A lever lets a small coil balance the pan of a bench balance: its short arm is pulled down with 61 N when weighing, and with an estimated 160 N when someone leans on the pan's edge. In mm from the middle of its hinge axis (x right, y rearward, z up), two pivot strips hold it by M3 screws at (±22,0,-7), a coupling strip pulls it by one at (0,1.4,7), and the coil's 8 mm hub hangs at (0,-72,7.5), over a strong magnet, on an M3 x 12 screw. Its tip enters a light sensor's slot, 3.2 wide, from y -100.5 to -106.5, where it must pass a 0.4 band of light at z 11.5, and a window 4 wide and 6 high at y -98 stops it after 0.5 either way; the frame leaves 14 of width along the long arm, the magnet's cover lies at z 6.5, and 4,000 a year are needed.

The arms of 72 and 1.4 mm give a ratio of 51, so the coil holds 61 N with 1.2 N. Aluminium A380 keeps the lever light, and the magnet below doesn't pull on it. Die casting makes the beam and its cross-piece in one; the die parts in the lever's middle plane, with draft to both sides.

The long arm is an upright web, 4 mm thick and 6.5 mm high, which is stiff in the direction of the coil's force and has 5 mm free on each side in the frame. The cross-piece is 52 mm wide, 8 mm high and 6 mm deep. With 160 N in its middle it sees 80 x 22 / 64 = 28 MPa.

The faces for the strips are milled, because their distance is the short arm: 0.01 mm there is 0.7% of the ratio. The tip is a vane 1.6 mm thick with 0.8 mm free on each side in the sensor. It is 5 mm high, which leaves 0.5 mm to the stop either way. Its slit of 0.4 mm is milled too.

The model, in CadQuery:

```python
"""Lever. The origin lies 17 mm behind the middle of the hinge axis and 41 mm below it; x points right, y rearward and z up."""

import math

import cadquery as cq

FRAME_W = 56
PIER_Y = -50
STRIP_W = 8
PIVOT_X = 22
PIVOT_Y = -17
SHORT_ARM = 1.4
NOSE_Y = PIVOT_Y + SHORT_ARM
NOSE_Z = 48
WING_Z = 34
JAW = 8
POT_Y = -89
HUB_TOP = 48.5
BEAM_Z, BEAM_H, VANE_H, VANE_TIP, SLIT_W, SLIT_L = 52.5, 7, 5, -122.5, 0.4, 5
SIDES = (-1, 1)


def drafted(points, half, draft):
    """A solid from (y, z) points, reaching half to each side of x = 0 and narrowing by the draft angle."""
    root = cq.Wire.makePolygon([cq.Vector(0, y, z) for y, z in points], close=True)
    tip = root.offset2D(-half * math.tan(math.radians(draft)), "intersection")[0]
    side = cq.Solid.makeLoft([root, tip.translate(cq.Vector(half, 0, 0))], True)
    return cq.Workplane(obj=side).mirror("YZ", union=True)


def drilled(d, depth):
    """A blind hole going in along -y from the origin, with the drill's point."""
    return (
        cq.Workplane("XY")
        .polyline([(0, 0), (d / 2, 0), (d / 2, -depth), (0, -depth - 0.3 * d)])
        .close()
        .revolve(360, (0, 0), (0, 1))
    )


def lever_casting():
    low, high, back = BEAM_Z - BEAM_H / 2, BEAM_Z + BEAM_H / 2, PIVOT_Y - 6
    lever = drafted(  # web
        [(PIVOT_Y - 1, WING_Z), (PIVOT_Y - 1, NOSE_Z + 3), (PIVOT_Y - 13, high - 0.5), (POT_Y - 22, high - 0.5), (POT_Y - 22, low),
         (PIER_Y, low), (back - 1, NOSE_Z - JAW / 2), (back + 1, WING_Z)], 2, 3)
    for y0, y1, z0, z1, half, draft in [(back, PIVOT_Y + 0.75, WING_Z - JAW / 2, WING_Z + JAW / 2, PIVOT_X + STRIP_W / 2, 1),  # wings
                                        (NOSE_Y - 11, NOSE_Y + 0.5, NOSE_Z - 3.5, NOSE_Z + JAW / 2, 3, 3),  # nose
                                        (POT_Y - 3.5, POT_Y + 3.5, HUB_TOP - 0.5, high + 0.5, 3, 3),  # coil boss
                                        (VANE_TIP, POT_Y - 20, BEAM_Z - VANE_H / 2, BEAM_Z + VANE_H / 2, 0.8, 1)]:  # vane
        lever = lever.union(drafted([(y0, z0), (y1, z0), (y1, z1), (y0, z1)], half, draft))
    return lever


lever = lever_casting()
for y, z, width in [(PIVOT_Y, WING_Z, FRAME_W), (NOSE_Y, NOSE_Z, JAW)]:  # milled faces for the flexures
    lever = lever.cut(cq.Workplane("XY").box(width, 2, JAW + 1, centered=(True, False, True)).translate((0, y, z)))
for z, depth in [(HUB_TOP, -1), (BEAM_Z + BEAM_H / 2, 1)]:
    lever = lever.cut(cq.Workplane("XY", origin=(0, POT_Y, z)).circle(6).extrude(depth))
lever = lever.cut(cq.Workplane("XY", origin=(0, POT_Y, 0)).circle(1.6).extrude(2 * BEAM_Z))
for place in [(0, NOSE_Y, NOSE_Z), *[(s * PIVOT_X, PIVOT_Y, WING_Z) for s in SIDES]]:
    lever = lever.cut(drilled(3, 8).translate(place))
lever = lever.cut(cq.Workplane("XY").box(4, 2 * SLIT_L, SLIT_W).translate((0, VANE_TIP, BEAM_Z)))

result = lever
```
